- This clip makes the electrical contact between a fixed pin and a 4 mm socket that slides over it. Its friction also keeps a lid closed.
- Pin, measured down from the shoulder under its nose: a neck 2.6 mm in diameter and 13.5 mm long. The shoulder is 3.2 mm in diameter.
- Socket: bore 4.0 mm, mouth 4.6 mm. When home, its mouth is 11.9 mm below the shoulder.
- Pulling the socket off must take 1.5 to 12 N for any friction from 0.1 to 0.45.
- Contact must end within 10 mm of withdrawal.
- It carries 0.2 A at 150 V DC, in damp air above salt buffer.
- The clip must pass over the 3.2 mm nose when fitted.
- Quantity: two per tank, 4,000 a year.

A small clip with a steady force needs a strong spring metal that conducts. I use mill-hardened beryllium copper strip, 0.3 mm thick, formed on a multi-slide and gold plated.

A hexagonal band, 1.5 mm high, closes round the neck under the shoulder. Its seam lets it open over the nose before it is crimped. The corners have an inner radius of 0.6 mm, two thicknesses, against cracking.

From each flat hangs a bowed leaf, 0.81 mm wide and 11 mm long. Its foot rests on the neck and can slide. The crests measure about 4.4 mm across their faces. A flat leaf meets the round bore with its edges, so the bore presses each in by 0.23 mm, with about 4.4 N. Bending stress at the root is (3 × 4.4 × 11 / 16) / 0.0121 = 750 MPa, against a yield near 1,100.

Six leaves give 2.6 N of friction at 0.1 and 11.9 N at 0.45. That is only 0.1 N inside the limit, and a crest formed 0.01 mm too high adds 0.5 N. Before the clip is made, the bow's rise (LEAF_RISE) must come down from 0.6 to 0.55 mm. Each leaf is then pressed in by 0.18 mm with 3.4 N, and the friction is 2.0 to 9.2 N. The crests lie 7.5 mm below the shoulder and pass the socket's mouth after about 4 mm. Their sloping upper flanks still rub for about 2 mm, so contact ends after about 6 mm.

CAD program (build123d, mm):

```python
"""Contact spring. A band closed round the pin's neck, with a bowed leaf on each side whose foot slides on the neck; drawn free, so the leaves stand into the socket's bore. z = 0 is the band's lower edge, 1.5 mm below the pin's shoulder, and the leaves hang down from it."""

from math import radians, tan
from build123d import *

NECK_D = 2.6
LEAF_T, LEAF_R, BAND_SIDES, BAND_H, LEAF_ROOT = 0.3, 0.6, 6, 1.5, 0.5
LEAF_RISE, LEAF_UP, LEAF_DOWN, CREST_R = 0.6, 5.5, 5.5, 2
LEAF_W = (NECK_D - 2 * LEAF_R) * tan(radians(180 / BAND_SIDES))

r, root = NECK_D / 2, -LEAF_ROOT
inside = [(r, 0), (r, root), (r + LEAF_RISE, root - LEAF_UP), (r, root - LEAF_UP - LEAF_DOWN)]
with BuildPart() as leaf:
    with BuildSketch(Plane.XZ) as bow:
        Polygon(*inside, *[(x + LEAF_T, z) for x, z in inside[::-1]], align=None)
        fillet(bow.vertices().filter_by_position(Axis.Y, root - LEAF_UP - 0.1, root - LEAF_UP + 0.1), CREST_R)
    extrude(amount=LEAF_W / 2, both=True)
with BuildPart() as spring:
    with BuildSketch() as band:
        RegularPolygon(r - LEAF_R, BAND_SIDES, major_radius=False, rotation=180 / BAND_SIDES)
        bore = offset(amount=LEAF_R)
        offset(amount=LEAF_T)
        add(bore, mode=Mode.SUBTRACT)
        with PolarLocations(r, 1, start_angle=180 - 180 / BAND_SIDES):
            Rectangle(2 * LEAF_R, LEAF_R, mode=Mode.SUBTRACT)  # seam
    extrude(amount=BAND_H)
    with PolarLocations(0, BAND_SIDES):
        add(leaf.part)

result = spring.part
```
